- The mast of a cargo robot carries cameras on its head. This piece stops the head from swaying sideways, on the left.
- Datum: centre of the front face of the head's crossbar, a level 20 mm square steel tube.
- The left stay, a 15 mm square steel tube, leaves the crossbar's level 220 mm to the left and runs forward and down at 46°. Its inner face is at 212.5 mm. Its foot is pinned 840 mm down that slope.
- A shelf arm leaves the same front face; its left side is 55 mm from the datum.
- A shelf lies on the crossbar's top, 10 mm above the datum, out to 65 mm.
- Load: 5 kg of mast and equipment, shaken sideways at 2.5 g.
- Outdoors; 200 a year.

The shake is 5 × 9.81 × 2.5 = 123 N. A straight tube from crossbar to stay turns that into push or pull along itself. It meets the stay 205 mm down its slope, which makes the brace 248 mm long.

The stay works as a lever: its foot is pinned 840 mm down, and the brace holds it at 205 mm. Even alone the brace would carry only 123 × 840 / 205 / 0.57 = 884 N, or 17 MPa in a 15 mm square tube with a 1 mm wall. The size is that of the stay, so their faces match at the weld.

At the crossbar it lands 72 mm out. The cut there is slanted both ways and spreads the tube's end about 13 mm to each side, so it still clears the shelf arm by 3 to 4 mm. Its centre sits 1 mm low, which keeps the upper corner under the shelf. The slanted end is 21.7 mm high on the 20 mm crossbar: its top is only 0.2 mm below the shelf, so the weld there must be ground flush, and its lower wall ends just below the crossbar, where the weld must bridge a gap of about 1 mm.

The end at the stay is a plain mitre, 55.5° off square. S355 tube, sawn and welded, needs no fitting at either end.

The part in CadQuery (millimetres):

```python
"""Left brace, drawn along x from its end at the crossbar. The origin is 72 mm left of the brief's datum and 1 mm below it; z points forward and up, square to the stay."""

import cadquery as cq

FRAME_TOP = 722
MAST_Y = 220
STAY_FOOT_X = 490
RAIL = 15
LIGHT_WALL = 1.0
HEAD_Z = 1343
HEAD_FRONT = -92
STAY_PIN_Z = FRAME_TOP + 15
BRACE_DOWN, BRACE_Y, BRACE_DROP = 205, 72, 1
X, Y, Z = cq.Vector(1, 0, 0), cq.Vector(0, 1, 0), cq.Vector(0, 0, 1)
TUBE_CORNER = 2

STAY_TOP, STAY_PIN = cq.Vector(HEAD_FRONT, 0, HEAD_Z), cq.Vector(STAY_FOOT_X, 0, STAY_PIN_Z)
STAY_WAY = (STAY_PIN - STAY_TOP).normalized()

# The centre line runs from a to b
a = STAY_TOP + Y * BRACE_Y - Z * BRACE_DROP
b = STAY_TOP + STAY_WAY * BRACE_DOWN + Y * (MAST_Y - RAIL / 2)
length = (b - a).Length

# The brace's own axes
z_dir = STAY_WAY.cross(Y)
y_dir = z_dir.cross(b - a).normalized()
x_dir = y_dir.cross(z_dir)


def bar(size, corner):
    """A square bar with rounded corners, longer than the brace at both ends."""
    return (
        cq.Workplane("YZ", origin=(-2 * RAIL, 0, 0))
        .rect(size, size)
        .extrude(length + 4 * RAIL)
        .edges("|X")
        .fillet(corner)
    )


def waste(x, normal, depth):
    """The block beyond the end face at x, whose normal is given in the frame's axes."""
    local = cq.Vector(normal.dot(x_dir), normal.dot(y_dir), normal.dot(z_dir))
    return (
        cq.Workplane(cq.Plane(origin=(x, 0, 0), normal=local))
        .rect(8 * RAIL, 8 * RAIL)
        .extrude(depth)
    )


result = (
    bar(RAIL, TUBE_CORNER)
    .cut(bar(RAIL - 2 * LIGHT_WALL, TUBE_CORNER - LIGHT_WALL))
    .cut(waste(0, X, -4 * RAIL))
    .cut(waste(length, Y, 4 * RAIL))
)
```
